The front edging of a cupboard's top finishes the case with a stepped, 1950s outline and supports the top board. Measured from the left front corner of the case, the front is 525 mm long. The head rail beneath is 40 deep, with 8 mm dowels standing 12 to 13 mm proud at 142.5 and 382.5 along, 28 back. The top board's underside is 30 mm up, and its front edge, which forms the last step, lies 24 back. Edgings with the same outline run back along both sides and meet this one at the corners. Two people may lift the 70 kg wardrobe by its top, about 350 N each. It is painted and kept indoors. Quantity: 200 a year.

Halving the board's 24 mm set-back gives two 12 mm treads. The front rises 18 mm, steps back 12 and rises another 12 to the board, with each upper corner rounded to 10 mm. The section is 45 mm deep, so the board has 21 mm to sit on.

It is beech, because the profile can be moulded cleanly along the grain in long lengths. Each piece is then sawn with a 45 degree mitre at both ends, 525 mm along the front, so that the steps run round the corners without showing end grain.

Two 8 mm holes, 13 mm deep from below, locate it on the head. The glue face of roughly 460 × 40 mm carries 350 N at about 0.02 N/mm². It is painted, with the glue faces and holes left bare.

CAD program (FreeCAD, mm):

```python
"""Cupboard moulding."""

import math

import FreeCAD as App
import Part
from FreeCAD import Vector

CUPBOARD_W = 525
STEP, STEP_R = 12, 10  # each of the three rounded steps of a top
MOULD_W, MOULD_H = 45, 30
CUPBOARD_X = CUPBOARD_W / 2
DOWEL_D = 8
SHALLOW = 13
TOP_PITCH = 240
TOP_Y = 28

length = CUPBOARD_W
dowels = (CUPBOARD_X, TOP_Y)

p1 = Vector(0, STEP + STEP_R, MOULD_H)
p2 = Vector(0, STEP, MOULD_H - STEP_R)
p3 = Vector(0, STEP, MOULD_H - STEP)
p4 = Vector(0, STEP_R, MOULD_H - STEP)
p5 = Vector(0, 0, MOULD_H - STEP - STEP_R)
k = STEP_R * (1 - math.sqrt(0.5))  # inset of the middle of each arc

profile = Part.Wire([
    Part.makeLine(Vector(0, 0, 0), Vector(0, MOULD_W, 0)),
    Part.makeLine(Vector(0, MOULD_W, 0), Vector(0, MOULD_W, MOULD_H)),
    Part.makeLine(Vector(0, MOULD_W, MOULD_H), p1),
    Part.Arc(p1, Vector(0, STEP + k, MOULD_H - k), p2).toShape(),
    Part.makeLine(p2, p3),
    Part.makeLine(p3, p4),
    Part.Arc(p4, Vector(0, k, MOULD_H - STEP - k), p5).toShape(),
    Part.makeLine(p5, Vector(0, 0, 0)),
])
piece = Part.Face(profile).extrude(Vector(length, 0, 0))

# 45 degree mitres at both ends
outline = Part.makePolygon([
    Vector(0, 0, 0),
    Vector(length, 0, 0),
    Vector(length - MOULD_W, MOULD_W, 0),
    Vector(MOULD_W, MOULD_W, 0),
    Vector(0, 0, 0),
])
mitres = Part.Face(outline).extrude(Vector(0, 0, MOULD_H))

# dowel holes, drilled up from the underside
bores = [
    Part.makeCylinder(DOWEL_D / 2, SHALLOW, Vector(dowels[0] + s * TOP_PITCH / 2, dowels[1], 0))
    for s in (-1, 1)
]

result = piece.common(mitres).cut(bores).removeSplitter()
Part.show(result)
```
